This is the body of a pneumatic gripper: a 25 mm piston at up to 8 bar works upright in it, and two steel jaws 13.47 mm wide swing on 5.47 mm pins, 24.2 mm each side of the axis and 71.5 mm above the base. A crosshead slides between the jaws on shoes 19.97 mm wide and can push sideways with 650 N over 72 mm²; its 8 mm rod needs a 12 mm seal and an 18.9 mm flanged bush, and a 30.9 mm cap with an O-ring and a DIN 472 ring closes the cylinder from below. A second DIN 472 ring, 19 x 1, holds the rod's seal and bush, and a top plate covers the head, on four M3 screws at 48.4 x 28 mm and two 3 mm dowels. Provide four M6 on 44 x 25 mm in the base, two M6 44 mm apart at 45.5 mm height, all with 9 mm sleeves, two M5 air ports on one narrow side, plugged ports for mounting without hoses (one M5 in the other narrow side, two M3 in the front, two M4 in the base) and room for 4 mm round switches, within 75 x 42 x 95 mm, for 2,000 a year.

Pins, shoes and the piston's seal and guide ring all run directly in this body, so it is milled from 6061-T6, honed in the cylinder and hard anodised. The program gives the sizes after anodising, which grows each face by 0.025 mm: the bores, the jaw slot and the channel are cut 0.05 mm wider, or pins, jaws and shoes would jam. At 2,000 a year a casting tool gains little, because the bores, slots and guides would still have to be machined.

The block is 37 mm thick, which leaves 5.5 mm of wall between the bore and the switch slots. The head above has a 13.5 mm jaw slot between two 12 mm cheeks, with 5.5 mm pivot bores. A 20 mm channel crosses the slot and takes the 650 N at 9 MPa.

The mouth for the cap is 32 mm and the seat behind it 31 mm, so the O-ring passes the ring's groove without touching it and is squeezed by a 30 degree lead-in. The rod's seal and bush seats open toward the head, so both parts can be renewed. Each air inlet ends in a 0.6 mm throttle to slow the piston.

CAD program (CadQuery, mm):

```python
"""Housing."""

from math import radians, sqrt, tan
import cadquery as cq

CORE = {3: 2.5, 4: 3.3, 5: 4.2, 6: 5.0, 8: 6.8}
DRILL_POINT = 140
EDGE = 0.3
MOUTH = 0.2
UP, DOWN, FRONT, REAR, RIGHT, LEFT = (0, 0, 1), (0, 0, -1), (0, -1, 0), (0, 1, 0), (1, 0, 0), (-1, 0, 0)
SIDES = (-1, 1)
BLOCK_W, BLOCK_T, BLOCK_H = 57.6, 37.0, 52.0
HEAD_W, HEAD_T, HEAD_TOP = 65.0, 37.5, 88.3
HEAD_END_R, HEAD_CORNER_R = 65.0, 0.6
SEAM_DEPTH = 0.15
GUIDE_W, GUIDE_FLOOR = 13.5, 63.3
PIVOT_X, PIVOT_Z, PIVOT_D = 24.2, 71.5, 5.5
GREASE_X, GREASE_Z = 6.0, 70.5
GREASE_DEPTH = 8.0  # through into the crosshead's channel
SLEEVE_D, SLEEVE_DEPTH, SLEEVE_LEAD = 9.0, 2.6, 0.5
MOUNT_X, MOUNT_Z, BASE_Y = 22.0, 45.5, 12.5
BOLT_HEAD_D, BOLT_HEAD_DEPTH = 10.0, 5.5
BASE_THREAD, BASE_DRILL = 14.0, 16.5
BRACKET_X, BRACKET_Z = 17.7, (30.2, 38.8)
BRACKET_THREAD, BRACKET_DRILL = 6.0, 8.0
SWITCH_X, SWITCH_MOUTH, SWITCH_TOP = 11.8, 3.5, 47.4
SWITCH_D, SWITCH_AXIS, SWITCH_DEPTH, SWITCH_FLOOR_R = 4.2, 2.2, 4.2, 1.5
SWITCH_END = SWITCH_TOP - SWITCH_MOUTH / 2
SWITCH_DRILL = SWITCH_END - 1.0
PORT_Y, OPEN_PORT_Z, CLOSE_PORT_Z = 3.3, 8.0, 38.5
RISER_X, FRONT_PORT_Z = 21.0, 21.0
PORT_THREAD, PORT_DRILL, INLET_D, INLET_DEPTH = 6.2, 8.0, 2.0, 14.5
THROTTLE_D, THROTTLE_L = 0.6, 3.0
BASE_PORT_THREAD, FRONT_PORT_THREAD = 5.2, 4.2
RISER_TOP = {-1: FRONT_PORT_Z + 1.0, 1: CLOSE_PORT_Z - 0.5}
BORE_D = 25.0
BORE_TOP, BORE_LEAD_D, BORE_LEAD_ANGLE, CAP_BORE_DEPTH = 44.1, 28.0, 30, 6.5
CAP_BORE_D, CLIP_Z = 32.0, 1.5
CAP_SEAT_D, CAP_LEAD_D = 31.0, 31.9
CLIP_D = 33.7
CLIP_GROOVE_W = 1.3
CAP_SEAT_Z = CLIP_Z + CLIP_GROOVE_W
ROD_HOLE_D, GLAND_D, GLAND_Z, BUSH_SEAT_D, BUSH_Z = 8.5, 12.0, 45.3, 19.0, 48.6
BUSH_FLANGE_T = 1.6
GLAND_CLIP_D = 20.0
GLAND_GROOVE_W = 1.1
GLAND_CLIP_Z = BUSH_Z + BUSH_FLANGE_T
POCKET_X, POCKET_FLOOR, POCKET_R = 25.6, 53.0, 6.5
CHANNEL_W, CHANNEL_Y, CHANNEL_R, CHANNEL_EDGE_R = 20.0, 15.0, 4.1, 0.5
PLATE_SCREW_Y = 14.0
PLATE_THREAD = 8.5
PLATE_DRILL = HEAD_TOP - PIVOT_Z  # each screw shuts the grease hole of the journal under it
DOWEL_X, DOWEL_Y, DOWEL_D, DOWEL_L = 20.2, 10.2, 3.0, 8.0
DOWEL_PROUD = 3.0
DOWEL_PRESS_D, DOWEL_DRILL_D, REAM_RUN_OUT = DOWEL_D - 0.02, 2.8, 0.7
PIVOTS = {s: [(a * PIVOT_X, s * HEAD_T / 2, PIVOT_Z) for a in SIDES] for s in SIDES}
GREASE_HOLES = {s: [(a * GREASE_X, s * HEAD_T / 2, GREASE_Z) for a in SIDES] for s in SIDES}
MOUNT_HOLES = {s: [(a * MOUNT_X, s * BLOCK_T / 2, MOUNT_Z) for a in SIDES] for s in SIDES}
BRACKET_HOLES = [(a * BRACKET_X, BLOCK_T / 2, z) for a in SIDES for z in BRACKET_Z]
BASE_HOLES = [(a * MOUNT_X, b * BASE_Y, 0) for a in SIDES for b in SIDES]
SWITCH_BORES = [(a * SWITCH_X, b * (BLOCK_T / 2 - SWITCH_AXIS), 0) for a in SIDES for b in SIDES]
BASE_PORTS = {a: (a * RISER_X, a * PORT_Y, 0) for a in SIDES}
FRONT_PORTS = {a: (a * RISER_X, -BLOCK_T / 2, FRONT_PORT_Z) for a in SIDES}
FRONT_PORT_DRILL = {a: BLOCK_T / 2 + a * PORT_Y for a in SIDES}
SIDE_PORTS = {-1: [(-BLOCK_W / 2, -PORT_Y, OPEN_PORT_Z)],
              1: [(BLOCK_W / 2, -PORT_Y, OPEN_PORT_Z), (BLOCK_W / 2, PORT_Y, CLOSE_PORT_Z)]}
PLATE_SCREWS = [(a * PIVOT_X, b * PLATE_SCREW_Y, HEAD_TOP) for a in SIDES for b in SIDES]
DOWELS = [(a * DOWEL_X, a * DOWEL_Y, HEAD_TOP) for a in SIDES]


def facing(point, way):
    """A place on a face: z points out of it, and y is upright where it can be."""
    across = cq.Vector(UP).cross(cq.Vector(way))
    return cq.Location(cq.Plane(point, across if across.Length else RIGHT, way))


def on(points, way, tool):
    """Copies of a tool, set on a face at the points."""
    return cq.Workplane().newObject([tool.val().moved(facing(p, way)) for p in points])


def bored(d, depth, lead=0.0):
    """A flat-bottomed hole with a lead-in, down from the origin."""
    hole = cq.Workplane().circle(d / 2).extrude(-depth)
    if lead:
        hole = hole.union(cq.Workplane(obj=cq.Solid.makeCone(d / 2, d / 2 + lead, lead, pnt=(0, 0, -lead))))
    return hole


def point_length(d):
    return d / 2 / tan(radians(DRILL_POINT / 2))


def drilled(d, depth):
    """A hole that ends in the drill's point."""
    tip = point_length(d)
    return bored(d, depth).union(cq.Workplane(obj=cq.Solid.makeCone(0, d / 2, tip, pnt=(0, 0, -depth - tip))))


def tapped(size, thread, drill, lead=MOUTH):
    return drilled(CORE[size], drill).union(bored(size, thread, lead))


def dowel_hole(d, depth):
    return drilled(DOWEL_DRILL_D, depth + REAM_RUN_OUT).union(bored(d, depth, EDGE))


def sleeve_seat(size, thread):
    """The seat of a centring sleeve, with the thread behind it."""
    return bored(SLEEVE_D, SLEEVE_DEPTH, SLEEVE_LEAD).union(
        bored(size, thread - SLEEVE_DEPTH, MOUTH).translate((0, 0, -SLEEVE_DEPTH)))


def turned(points):
    """A solid of revolution about z, from (radius, z) points."""
    return cq.Workplane("XZ").polyline(points).close().revolve(360, (0, 0, 0), (0, 1, 0))


def lead_height(mouth, bore):
    return (mouth - bore) / 2 / tan(radians(BORE_LEAD_ANGLE))


def rounded_block(w, t, r, floor, height):
    return cq.Workplane(origin=(0, 0, floor)).rect(w, t).extrude(height).edges("|Z").fillet(r)


def make_switch_mouth():
    """What the cutter takes out of a wide face to open one C-slot."""
    return (
        cq.Workplane()
        .slot2D(2 * SWITCH_END + SWITCH_MOUTH, SWITCH_MOUTH, 90)
        .extrude(-SWITCH_DEPTH)
        .faces("<Z").edges().fillet(SWITCH_FLOOR_R)
    )


# Head
x, y = HEAD_W / 2 - HEAD_END_R + sqrt(HEAD_END_R ** 2 - (HEAD_T / 2) ** 2), HEAD_T / 2
head = (
    cq.Workplane(origin=(0, 0, BLOCK_H))
    .moveTo(-x, -y)
    .lineTo(x, -y)
    .threePointArc((HEAD_W / 2, 0), (x, y))
    .lineTo(-x, y)
    .threePointArc((-HEAD_W / 2, 0), (-x, -y))
    .close()
    .extrude(HEAD_TOP - BLOCK_H)
    .edges("|Z").fillet(HEAD_CORNER_R)
    .faces(">Z").edges().chamfer(MOUTH)
)

# Cylinder block
block = (
    cq.Workplane()
    .rect(BLOCK_W, BLOCK_T)
    .extrude(BLOCK_H)
    .edges("|Z").chamfer(EDGE)
    .faces("<Z").edges().chamfer(EDGE)
)
housing = head.union(block)

# V-shaped seam under the head, across both wide faces
seam = (
    cq.Workplane("YZ", origin=(0, 0, BLOCK_H))
    .pushPoints([(s * (BLOCK_T / 2 + 1 - SEAM_DEPTH), 0) for s in SIDES])
    .polygon(4, 2)
    .extrude(HEAD_W / 2, both=True)
)
housing = housing.cut(seam)

# Jaw guide, crosshead pocket and channel
guide = (
    cq.Workplane("YZ")
    .polyline([
        (-GUIDE_W / 2, GUIDE_FLOOR),
        (GUIDE_W / 2, GUIDE_FLOOR),
        (GUIDE_W / 2, HEAD_TOP - EDGE),
        (GUIDE_W / 2 + EDGE, HEAD_TOP),
        (-GUIDE_W / 2 - EDGE, HEAD_TOP),
        (-GUIDE_W / 2, HEAD_TOP - EDGE),
    ])
    .close()
    .extrude(HEAD_W, both=True)
)
channel_mouth = (
    rounded_block(CHANNEL_W + 2 * EDGE, 2 * (CHANNEL_Y + EDGE), CHANNEL_R + EDGE, HEAD_TOP - EDGE, 2 * EDGE)
    .faces("<Z").edges().chamfer(EDGE)
)
pocket = (
    rounded_block(2 * POCKET_X, GUIDE_W, POCKET_R, POCKET_FLOOR, HEAD_TOP - POCKET_FLOOR)
    .union(rounded_block(CHANNEL_W, 2 * CHANNEL_Y, CHANNEL_R, POCKET_FLOOR, HEAD_TOP - POCKET_FLOOR))
    .edges("|Z")
    .edges(cq.selectors.BoxSelector((-CHANNEL_W / 2 - 1, -GUIDE_W / 2 - 1, POCKET_FLOOR),
                                    (CHANNEL_W / 2 + 1, GUIDE_W / 2 + 1, HEAD_TOP)))
    .fillet(CHANNEL_EDGE_R)
)
housing = (
    housing.cut(guide)
    .cut(channel_mouth)
    .cut(pocket)
    .cut(on(PLATE_SCREWS, UP, tapped(3, PLATE_THREAD, PLATE_DRILL)))
    .cut(on(DOWELS, UP, dowel_hole(DOWEL_PRESS_D, DOWEL_L - DOWEL_PROUD)))
)

# Rod gland
housing = housing.cut(turned([
    (0, BORE_TOP),
    (ROD_HOLE_D / 2, BORE_TOP),
    (ROD_HOLE_D / 2, GLAND_Z),
    (GLAND_D / 2, GLAND_Z),
    (GLAND_D / 2, BUSH_Z - EDGE),
    (GLAND_D / 2 + EDGE, BUSH_Z),
    (BUSH_SEAT_D / 2, BUSH_Z),
    (BUSH_SEAT_D / 2, GLAND_CLIP_Z),
    (GLAND_CLIP_D / 2, GLAND_CLIP_Z),
    (GLAND_CLIP_D / 2, GLAND_CLIP_Z + GLAND_GROOVE_W),
    (BUSH_SEAT_D / 2, GLAND_CLIP_Z + GLAND_GROOVE_W),
    (BUSH_SEAT_D / 2, POCKET_FLOOR - EDGE),
    (BUSH_SEAT_D / 2 + EDGE, POCKET_FLOOR),
    (0, POCKET_FLOOR),
]))

# Bore and cap seat
housing = housing.cut(turned([
    (0, 0),
    (CAP_BORE_D / 2 + EDGE, 0),
    (CAP_BORE_D / 2, EDGE),
    (CAP_BORE_D / 2, CLIP_Z),
    (CLIP_D / 2, CLIP_Z),
    (CLIP_D / 2, CAP_SEAT_Z),
    (CAP_LEAD_D / 2, CAP_SEAT_Z),
    (CAP_SEAT_D / 2, CAP_SEAT_Z + lead_height(CAP_LEAD_D, CAP_SEAT_D)),
    (CAP_SEAT_D / 2, CAP_BORE_DEPTH),
    (BORE_LEAD_D / 2, CAP_BORE_DEPTH),
    (BORE_D / 2, CAP_BORE_DEPTH + lead_height(BORE_LEAD_D, BORE_D)),
    (BORE_D / 2, BORE_TOP),
    (0, BORE_TOP),
]))

# Mounting holes
bolt_seat = bored(BOLT_HEAD_D, BOLT_HEAD_DEPTH, MOUTH).union(
    bored(6, 2 * EDGE, EDGE).translate((0, 0, -BOLT_HEAD_DEPTH)))
housing = (
    housing.cut(on(BASE_HOLES, DOWN, drilled(CORE[6], BASE_DRILL).union(sleeve_seat(6, BASE_THREAD))))
    .cut(on(MOUNT_HOLES[-1], FRONT, sleeve_seat(6, BLOCK_T)))
    .cut(on(MOUNT_HOLES[1], REAR, bolt_seat))
    .cut(on(BRACKET_HOLES, REAR, tapped(3, BRACKET_THREAD, BRACKET_DRILL)))
)

# Pivot bores, grease holes and switch slots of both wide faces
switch_mouth = make_switch_mouth()
for s, way in zip(SIDES, (FRONT, REAR)):
    housing = (
        housing.cut(on(PIVOTS[s], way, bored(PIVOT_D, HEAD_T / 2, MOUTH)))
        .cut(on(GREASE_HOLES[s], way, bored(5, GREASE_DEPTH, MOUTH)))
        .cut(on([(a * SWITCH_X, s * BLOCK_T / 2, 0) for a in SIDES], way, switch_mouth))
    )
housing = housing.cut(on(SWITCH_BORES, DOWN, drilled(SWITCH_D, SWITCH_DRILL)))

# Air passages: the left riser feeds the room under the piston, the right one the rod side
side_port = (
    tapped(5, PORT_THREAD, PORT_DRILL)
    .union(drilled(INLET_D, INLET_DEPTH))
    .union(bored(THROTTLE_D, INLET_DEPTH + THROTTLE_L))
)
for a, way in zip(SIDES, (LEFT, RIGHT)):
    housing = (
        housing.cut(on(SIDE_PORTS[a], way, side_port))
        .cut(on([BASE_PORTS[a]], DOWN, tapped(4, BASE_PORT_THREAD, RISER_TOP[a])))
        .cut(on([FRONT_PORTS[a]], FRONT, tapped(3, FRONT_PORT_THREAD, FRONT_PORT_DRILL[a])))
    )

result = housing
```
